- A small ring on which a PTFE rotor slides and seals, in the injection port of a combustion analyzer.
- It stands in a pocket 12.1 mm across and 3 mm deep, with a 5 mm hole through the floor. A jet of sample must pass that hole freely.
- An O-ring, 9 x 1.5 mm, lies on the pocket's floor and seals the seat to it. It should be squeezed by about a fifth.
- The rotor's flat face runs 3.6 mm above the pocket's floor and presses with 35 N.
- A mouth in the rotor, 2.6 mm wide, crosses the sealing face. No gas may pass through it on the way.
- Carrier gas at 0.3 bar, hot acid vapour, a quarter turn at each injection.
- Three per instrument, 750 a year.

The rotor is soft PTFE, so the seat has to be hard, smooth and proof against acid. Stainless 316, turned in one chucking and polished on its face, is hard and smooth enough, but it is not proof: chloride in the samples turns to hydrochloric acid in the furnace, which pits 316 when hot and wet, and a pitted face leaks and wears the rotor. So the seat is alumina ceramic, 99.5% pure, ground to size and polished on its face. The grinding wheel may leave a radius of up to 0.2 mm in the corner between spigot and shoulder; the O-ring's bore is 0.5 mm a side larger than the spigot, so it stays clear.

The outside is 12 mm, with 0.05 mm a side in the pocket, so the seat can tilt on its O-ring and lie flat against the rotor. Its 5 mm bore continues the hole below.

The face runs from 5.6 to 11.4 mm across, after 0.3 mm edge chamfers. That makes a land 2.9 mm wide, more than the rotor's 2.6 mm mouth, so the mouth never bridges it. The area is 77 mm², and 35 N gives 4.5 bar against 0.3 bar of gas.

Underneath, a shoulder stands 1.2 mm above the pocket's floor and squeezes the 1.5 mm O-ring by a fifth. An 8 mm spigot inside the ring stops 0.3 mm short of the floor, so the rubber carries the seat, not metal.

The part in CadQuery (millimetres):

```python
"""Port seat, of alumina 99.5%: hot, wet hydrochloric acid would pit stainless 316."""

import cadquery as cq

PORT_BASE_Z = (301, 315)
ROTOR_Z = (315.6, 327)
PORT_SEAT_D = 12
SEAT_POCKET = (12.1, 3)
SEAT_GLAND = (8, 1.2)
JET_HOLE = 5
SEAT_FLOOR = PORT_BASE_Z[1] - SEAT_POCKET[1]


def spin(profile):
    """Revolves a list of (radius, z) about the z axis."""
    return cq.Workplane("XZ").polyline(profile).close().revolve(360, (0, 0), (0, 1))


SEAT_TOP, SEAT_EDGE = ROTOR_Z[0] - SEAT_FLOOR, 0.3
PORT_SEAT_PROFILE = [(JET_HOLE / 2, 0.3), (SEAT_GLAND[0] / 2, 0.3), (SEAT_GLAND[0] / 2, SEAT_GLAND[1]), (PORT_SEAT_D / 2, SEAT_GLAND[1]), (PORT_SEAT_D / 2, SEAT_TOP - SEAT_EDGE),
                     (PORT_SEAT_D / 2 - SEAT_EDGE, SEAT_TOP), (JET_HOLE / 2 + SEAT_EDGE, SEAT_TOP), (JET_HOLE / 2, SEAT_TOP - SEAT_EDGE)]


def make_port_seat():
    """Caps its O-ring; the edges of its face are rounded off in the polish."""
    return spin(PORT_SEAT_PROFILE)


result = make_port_seat()
```
